This fitting closes an oil pump's relief valve and holds its adjuster. Datum: the outer face of a 1.5 mm sealing washer, 19 mm across, on the valve housing. Inward is an M12 × 1 hole, threaded 13.5 deep; the valve's plunger, 9.97 mm across with a 6.8 mm cup, rests 13 mm inside the datum and must be stopped after 1.5 mm of lift. A spring 6.5 mm across leaves the cup and bears on a loose plate, 6.9 across and 4.5 long, whose back stands 1.2 mm outside the datum and may move 2.5 mm further out. An M4 × 25 screw with a locknut pushes that plate. A removable cap, threaded M10 × 1, covers the screw; its 11 mm mouth, 2 deep, squeezes an 8.1 × 1.6 O-ring. Spring force reaches 26 N, tightening torque 20 N·m. Make 4,000 a year.

One piece of 18 mm hexagon bar gives the spanner faces and both outside threads, turned from each end in free-cutting steel and blackened.

The threaded nose reaches 11.5 mm inward, so the plunger meets it after 1.5 mm; 10 mm of thread engages past the washer. A 7 mm bore guides spring and plate and ends 3.7 mm outside the datum, which is the plate's outer stop. About 1.9 mm of wall remains under the M12 thread.

Beyond the 10 mm long hexagon, a spigot 9 mm long carries the cap. Its first 2 mm are relieved to 8.5 mm, which lets the thread tool run out and also seats the O-ring. The M4 thread takes the outer 8 mm, two diameters; the hole behind it is opened to 4.5 mm so that the tap has less to cut.

The part in build123d (millimetres):

```python
"""Spring nut. Origin: the face that bears on the washer."""

import math
from build123d import *

SEAL_LEAD = (0.3, 1)
VALVE_FACE_X = 28
VALVE_THREAD = 12
SEAT_X = -2
WASHER_T = 1.5
HEX = 18
HEX_FACE_D, HEX_CORNER_D, HEX_CHAMFER = 17.6, 21, 1
NUT_HEX_L = 10
CAP_NOSE_L, CAP_NOSE_R = 5, 8.5
NUT_IN_L, NUT_OUT_L, NUT_BORE = 11.5, 9, 7
RELIEF_D, RELIEF_W, THREAD_CHAMFER = 8.5, 2, 0.7
CAP_THREAD = 10
CUP_FLOOR = 10
SPRING_L = 18.2
PISTON_L = 4.5
ADJUSTER_D = 4
ADJUST_OUT = 2.5
ADJUSTER_HOLE = 4.5
ADJUSTER_THREAD_L = 8
NUT_X = VALVE_FACE_X + WASHER_T
SPRING_X = SEAT_X + CUP_FLOOR
PISTON_X = SPRING_X + SPRING_L
TIP_X = PISTON_X + PISTON_L
NUT_BORE_END = TIP_X + ADJUST_OUT - NUT_X
DOWN = (Align.CENTER, Align.CENTER, Align.MAX)


def tan(degrees):
    return math.tan(math.radians(degrees))


def hole(d, depth, point=0, sink=0, sink_angle=90):
    """Cuts a hole down from each current place, with a drill's point of that angle and a countersink of that diameter."""
    Cylinder(d / 2, depth, align=DOWN, mode=Mode.SUBTRACT)
    if point:
        with Locations((0, 0, -depth)):
            Cone(0, d / 2, d / 2 / tan(point / 2), align=DOWN, mode=Mode.SUBTRACT)
    if sink:
        Cone(d / 2, sink / 2, (sink - d) / 2 / tan(sink_angle / 2), align=DOWN, mode=Mode.SUBTRACT)


def turned(*points):
    """A solid of revolution about z from its outline of (radius, z)."""
    with BuildPart() as piece:
        with BuildSketch(Plane.XZ):
            with BuildLine():
                Polyline(*points, close=True)
            make_face()
        revolve(axis=Axis.Z)
    return piece.part


def hexagon(length, nose=False):
    """Hexagon bar whose corners are turned off at both ends: with a chamfer, or at its foot with a round nose."""
    face, corner = HEX_FACE_D / 2, HEX_CORNER_D / 2
    with BuildPart() as bar:
        with BuildSketch():
            RegularPolygon(HEX / 2, 6, major_radius=False)
        extrude(amount=length)
        with BuildSketch(Plane.XZ):
            with BuildLine():
                foot = RadiusArc((face, 0), (corner, CAP_NOSE_L), -CAP_NOSE_R) if nose else Line((face, 0), (corner, HEX_CHAMFER))
                Polyline(foot @ 1, (corner, length - HEX_CHAMFER), (face, length), (0, length), (0, 0), foot @ 0)
            make_face()
        revolve(axis=Axis.Z, mode=Mode.INTERSECT)
    return bar.part


r, out, c, top = VALVE_THREAD / 2, CAP_THREAD / 2, THREAD_CHAMFER, NUT_HEX_L + NUT_OUT_L
with BuildPart() as nut:
    add(hexagon(NUT_HEX_L))
    add(turned((0, -NUT_IN_L), (r - c, -NUT_IN_L), (r, c - NUT_IN_L), (r, 0), (RELIEF_D / 2, 0), (RELIEF_D / 2, NUT_HEX_L + RELIEF_W),
               (out, NUT_HEX_L + RELIEF_W), (out, top - c), (out - c, top), (0, top)))
    r = NUT_BORE / 2
    add(turned((0, -NUT_IN_L), (r + SEAL_LEAD[0], -NUT_IN_L), (r, SEAL_LEAD[1] - NUT_IN_L), (r, NUT_BORE_END), (0, NUT_BORE_END)), mode=Mode.SUBTRACT)
    with Locations((0, 0, top)):
        hole(ADJUSTER_D, top)
    with Locations((0, 0, top - ADJUSTER_THREAD_L)):
        hole(ADJUSTER_HOLE, top)

result = nut.part
```
